Motor pinion for the cleaning roller's gearbox in a robot vacuum.

It sits on the motor's knurled steel shaft, 2.3 mm in diameter, which stands 11.2 mm out of the motor's face. Screw heads reach 3.6 mm from that face, and the gearbox lid closes at 11.4 mm.

It drives an acetal idler of 21 teeth, module 0.6, profile shift -0.2, pressure angle 20°. The idler is 3.6 mm wide, lies between 7.4 and 11.0 mm from the motor's face, and has its axis 9.9 mm from the shaft.

The shaft runs at about 7,500 rpm. A jammed roller asks for 22 mN m before the controller cuts the motor. The box is greased and shut. We need 100,000 a year, and the pinion must never slip on its shaft.

The 9.9 mm centre distance and the 21-tooth idler leave 12 teeth of module 0.6. A shift of +0.2 answers the idler's -0.2 and trims the undercut that so few teeth bring.

The pinion is 4 mm wide, so it overlaps the 3.6 mm idler by 0.2 mm at each side. Pressed on until flush with the shaft's tip, it lies between 7.2 and 11.2 mm: the shaft's end is the assembly gauge, and the lid stays 0.2 mm away.

The bore is 2.24 mm, a 0.06 mm press over the knurl, with a 0.25 mm lead-in at either end so that it can go on either way round. Between bore and tooth root 1.85 mm of material remains to hold that press.

In a jam the teeth carry 22/3.6 = 6 N, about 10 MPa, so strength is not the issue. Nylon is chosen to run against the acetal idler. The teeth are injection moulded to size.

The part in CadQuery (millimetres):

```python
"""Roller pinion, standing on z = 0, which lies 7.2 mm from the motor's face; z runs toward the shaft's tip."""

import math
import cadquery as cq

ROLLER_PINION = (12, 0.6, 0.2, 4)
PRESSURE_ANGLE = 20
BACKLASH = 0.08
GEAR_LEAD = 0.25
MOTOR_385 = (27.7, 37.8, 10, 2, 2.3, 11.2, 8)


def polar(r, angle):
    return r * math.cos(math.radians(angle)), r * math.sin(math.radians(angle))


def bore(d, mouth, end, lead=0.4):
    """A hole for a pin or shaft, with its lead-in."""
    points = [(0, mouth), (d / 2 + lead, mouth), (d / 2, mouth + math.copysign(lead, end - mouth)), (d / 2, end), (0, end)]
    return cq.Workplane("XZ").polyline(points).close().revolve(360, (0, 0, 0), (0, 1, 0))


def teeth(spec):
    """An involute spur wheel, standing on z = 0 with a tooth on +x."""
    count, module, shift, width = spec
    angle, pitch_r = math.radians(PRESSURE_ANGLE), count * module / 2
    base, root, tip = pitch_r * math.cos(angle), pitch_r - module * (1.25 - shift), pitch_r + module * (1 + shift)
    involute = lambda a: math.tan(a) - a
    half = lambda r: math.degrees((math.pi / 2 + 2 * shift * math.tan(angle) - BACKLASH) / count + involute(angle) - involute(math.acos(min(1, base / r))))
    foot = max(base, root)
    waist = 0.6 * foot + 0.4 * tip
    step = 360 / count
    at = lambda r, side, k=0: polar(r, k * step + side * half(r))

    wheel = cq.Workplane("XY").moveTo(*at(root, -1))
    for k in range(count):
        wheel = (
            wheel.lineTo(*at(foot, -1, k))
            .threePointArc(at(waist, -1, k), at(tip, -1, k))
            .lineTo(*at(tip, 1, k))
            .threePointArc(at(waist, 1, k), at(foot, 1, k))
            .lineTo(*at(root, 1, k))
            .threePointArc(polar(root, (k + 0.5) * step), at(root, -1, (k + 1) % count))
        )
    return wheel.close().extrude(width)


def gear(d, spec):
    length = spec[3]
    wheel = teeth(spec)
    for end in (0, length):
        wheel = wheel.cut(bore(d, end, length / 2, GEAR_LEAD), clean=False)
    return wheel


result = gear(MOTOR_385[4] - 0.06, ROLLER_PINION)
```
